At each end of a linear axis two soft stops keep the carriage from striking the aluminium end block when it is pushed by hand or driven slowly to find its end position. Each stop goes into a plain hole, 4 mm across and 5.5 mm deep, whose centre is 4.5 mm below the block's top and 5 mm in from its side, and must hold the carriage 5 mm off the block. The motor can press with 84 N, shared by the two stops; 4,000 are needed a year, and a fitter should be able to push one in without tools or glue.

A soft stop that holds itself in a blind hole suits one moulding in TPU, which is tough and gives enough for the barbs to strip from the mould.

The head is 8.5 mm across, which stays inside both edges of the block, and 5 mm high to set the gap. Its front edge is rounded 2.5 mm, so the carriage first meets a 3.5 mm flat and the contact grows as the head is pressed. At 42 N the mean pressure over the full head is 42 / 57 = 0.7 MPa.

The stem is 4.1 mm in the 4 mm hole and 5 mm long, 0.5 mm short of the bottom, so the head seats on the block. Two barbs flare to 4.6 mm toward the head: they slope on the way in and bite on the way out. The mould parts at the shoulder under the head.

CAD program (OpenSCAD, mm):

```openscad
// Bumper.

$fn = 96;

BREAK = 0.3;
BUMPER_D = 8.5;
BUMPER_L = 5;
BUMPER_R = 2.5;
STEM_D = 4.1;
STEM_L = 5;
BARBS = 2;
BARB_D = 4.6;
BARB_L = 1.5;
BARB_PITCH = 2;

barb_angle = atan((BARB_D - STEM_D) / 2 / BARB_L);

// Half section: x is the radius, y the height
module profile() {
    polygon([
        // chamfered tip of the stem
        [0, -STEM_L],
        [STEM_D / 2 - BREAK, -STEM_L],
        [STEM_D / 2 + BREAK * sin(barb_angle), -STEM_L + BREAK * cos(barb_angle)],

        // barbs
        for (k = [0 : BARBS - 1]) each [
            if (k > 0) [STEM_D / 2, k * BARB_PITCH - STEM_L],
            [BARB_D / 2, k * BARB_PITCH - STEM_L + BARB_L],
            [STEM_D / 2, k * BARB_PITCH - STEM_L + BARB_L]
        ],
        [STEM_D / 2, 0],

        // head with its rounded top edge
        [BUMPER_D / 2, 0],
        for (a = [0 : 360 / $fn : 90])
            [BUMPER_D / 2 - BUMPER_R + BUMPER_R * cos(a),
             BUMPER_L - BUMPER_R + BUMPER_R * sin(a)],
        [0, BUMPER_L]
    ]);
}

module bumper() {
    rotate_extrude() profile();
}

bumper();
```
